- The larger half of the magnetic circuit in a hinged 600/5 A measuring transformer.
- Datum: the joint plane, where its two ends meet a sprung closing core, midway between the legs.
- Legs centred at ±57.75 mm. Each carries a bobbin 84 mm long with a 15.4 mm square bore, centred 57.5 mm above the joint.
- The housing round the busbar reaches 120.7 mm above the joint; ribs over the core seat its top at 139.1 mm.
- Duty: 1.4 V at 50 Hz from 119 turns. Exciting current must stay a small part of 600 ampere-turns.
- The ends slide on their partners as the hinge shuts, then must lie flat with under 0.02 mm of gap.
- 6,000 a year.

Low exciting current asks for a permeable steel with the flux along its grain. A ring wound from 0.3 mm grain-oriented strip gives that all the way round, corners included. It is annealed, impregnated, cut in two and ground at the cut, which gives flat ends. The ring's other half becomes the closing core.

A 15 x 15 mm section fits the bobbins' bores. It runs at 1.4 / (4.44 x 50 x 119 x 225e-6) = 0.24 T, far below saturation.

The U is 139 mm tall, with its inside at 124 mm, so it clears the housing wall by 3.3 mm below and the ribs by 0.1 mm above. The closing core's springs press it up against those ribs. The strip bends round a 2 mm inner radius, which grows to 17 mm outside.

The outer strips at the ends could catch as the faces slide, so those edges have 0.5 mm chamfers.

The model, in build123d:

```python
"""U core, lying flat: x across, y up the legs. The joint plane is at y = 37."""

from build123d import *

CUT = Mode.SUBTRACT
WIDTH = 150
HEIGHT = 190
WINDOW_W = 81
SNUG = 0.1
LEG_X = (WIDTH + WINDOW_W) / 4
CORE, CUT_Y = 15, 37
CORE_R = 2
CORE_LOW = 12
CORE_HIGH = 176
POLE_CHAMFER = 0.5


def rect(x0, x1, y0, y1):
    return Pos((x0 + x1) / 2, (y0 + y1) / 2) * Face.make_rect(abs(x1 - x0), abs(y1 - y0))


def strip(x, width, y0, y1):
    return rect(x - width / 2, x + width / 2, y0, y1)


def core_outline(play=0):
    """The wound ring before it is cut."""
    with BuildSketch() as ring:
        with Locations((0, (CORE_LOW + CORE_HIGH) / 2)):
            RectangleRounded(2 * LEG_X + CORE + 2 * play, CORE_HIGH - CORE_LOW + 2 * play, CORE_R + CORE + play)
            RectangleRounded(2 * LEG_X - CORE - 2 * play, CORE_HIGH - CORE_LOW - 2 * CORE - 2 * play, CORE_R - play, mode=CUT)
    return ring.sketch


y0 = CUT_Y
y1 = HEIGHT

with BuildPart() as core:
    with BuildSketch():
        add(core_outline())
        add(strip(0, WIDTH, y0, y1), mode=Mode.INTERSECT)
    extrude(amount=CORE / 2, both=True)
    # The pole faces slide on each other as the hinge shuts, so their outermost strips are chamfered
    chamfer(core.edges().filter_by(Axis.Z).filter_by_position(Axis.Y, CUT_Y - SNUG, CUT_Y + SNUG), POLE_CHAMFER)

result = core.part
```
